A light skin hangs in one corner of a moving strut-and-cord sculpture, to make its small movements visible. Light should shine through it. Three a year, indoors.

It is held only at three corners, each by a loop of 2.5 mm elastic cord. In the skin's own plane the loops pass through it at (11.7, 5.0), (367.5, 218.8) and (647.6, 6.0) mm. Tension is small, about 1.3 N along the two shorter edges. The corners move slightly against each other all the time, and the skin should stay taut and not flap. The edges mustn't fray.

Woven polyester voile, 0.5 mm thick, lets light through and follows the corners. It is cut on a laser, which melts the edge shut, so no hem adds weight or stiffness.

Cloth pulled only at its corners goes slack along a straight free edge. All three edges therefore curve inward, so that tension along the edge also pulls the cloth outward. The long edge, about 636 mm between eyes, has the most loose cloth and curves in by 45 mm. The two shorter edges need only 5 and 3 mm.

Each corner has a 3.5 mm eye for the 2.5 mm cord. The tip is rounded and leaves 2.75 mm of cloth beyond the eye and 3.75 mm beside it.

CAD program (CadQuery, mm):

```python
"""Membrane."""

import math
import cadquery as cq

LATH_T = 8
LEFT_W, LEFT_L = 20, 900
RIGHT_D = 8
REAR_D, REAR_L = 10, 1080
STANCE = {  # foot x, foot y, heading, slope, roll
    "B": (-159.5, 507.5, 14.1, 27, 25),
    "C": (752, 628.5, 189.4, 41.5, 90),
    "D": (-130, 797.5, -34.9, 36.2, 222),
}
NODES = {  # from the foot along the strut; the membrane's tail is tied at C2
    "B1": LEFT_L - 12,
    "C2": 70, "D1": REAR_L - 24,
}
CORD_D = 1.5
MEMBRANE_T, MEMBRANE_EYE, MEMBRANE_TIP = 0.5, 3.5, 5.5
MEMBRANE_HOLLOWS = (5, 3, 45)  # how far the edges curve in: first to second eye, second to third, third to first
LOOP_ANGLES = (23, -93, 152)  # the way in which each corner pulls, in the membrane's plane
LOOP_SPAN = 11


def standing(strut):
    """A strut's place, with the lowest point of its foot on the floor."""
    x, y, heading, slope, roll = STANCE[strut]
    turn = (
        cq.Location((0, 0, 0), (0, 0, 1), heading)
        * cq.Location((0, 0, 0), (0, 1, 0), -slope)
        * cq.Location((0, 0, 0), (1, 0, 0), roll)
    )
    if strut == "B":
        end = cq.Plane(turn)
        lift = (abs(end.yDir.z) * LEFT_W + abs(end.zDir.z) * LATH_T) / 2
    else:
        lift = (RIGHT_D if strut == "C" else REAR_D) / 2 * math.cos(math.radians(slope))
    return cq.Location((x, y, lift)) * turn


def point(place, x, y, z):
    return cq.Vector(*(place * cq.Location((x, y, z))).toTuple()[0])


STRUT = {strut: standing(strut) for strut in STANCE}
KNOT = {node: STRUT[node[0]] * cq.Location((s, 0, 0)) for node, s in NODES.items()}


def anchor(node, toward):
    """Where a cord leaves a node's knot on its way to a point."""
    way = cq.Plane(KNOT[node]).toLocalCoords(toward)
    if node[0] == "B":
        half = LEFT_W / 2
        ray = cq.Vector(0, way.y, way.z) * min((half + CORD_D) / abs(way.y), (LATH_T / 2 + CORD_D) / abs(way.z))
        wood = cq.Vector(0, min(max(ray.y, -half), half), min(max(ray.z, -LATH_T / 2), LATH_T / 2))
    else:
        ray = cq.Vector(0, way.y, way.z)
        wood = ray.normalized() * ((RIGHT_D if node[0] == "C" else REAR_D) / 2)
    exit_point = wood + (ray - wood).normalized() * CORD_D + cq.Vector(math.copysign(CORD_D, way.x), 0, 0)
    return point(KNOT[node], *exit_point.toTuple())


MEMBRANE_NODES = ("D1", "B1", "C2")
MEMBRANE_MIDDLE = sum((point(KNOT[node], 0, 0, 0) for node in MEMBRANE_NODES), cq.Vector(0, 0, 0)) * (1 / 3)
TIES = [anchor(node, MEMBRANE_MIDDLE) for node in MEMBRANE_NODES]
MEMBRANE = cq.Plane(TIES[0], TIES[2] - TIES[0], (TIES[2] - TIES[0]).cross(TIES[1] - TIES[0]))
LOOPS = [
    cq.Location(MEMBRANE.toLocalCoords(tie)) * cq.Location((0, 0, 0), (0, 0, 1), angle)
    for tie, angle in zip(TIES, LOOP_ANGLES)
]
MEMBRANE_EYES = [point(loop, LOOP_SPAN + MEMBRANE_EYE / 2, 0, 0) for loop in LOOPS]

tips = [
    [
        point(loop, LOOP_SPAN + MEMBRANE_EYE / 2 + x, y, 0)
        for x, y in ((0, -MEMBRANE_TIP), (1 - MEMBRANE_TIP, 0), (0, MEMBRANE_TIP))
    ]
    for loop in LOOPS
]
outline = cq.Workplane("XY").moveTo(tips[0][0].x, tips[0][0].y)
for tip, following, hollow in zip(tips, tips[1:] + tips[:1], MEMBRANE_HOLLOWS):
    outline = outline.threePointArc(tip[1], tip[2]).sagittaArc(following[0], -hollow)

membrane = (
    outline.close()
    .pushPoints(MEMBRANE_EYES)
    .circle(MEMBRANE_EYE / 2)
    .extrude(MEMBRANE_T / 2, both=True)
)

result = membrane
```
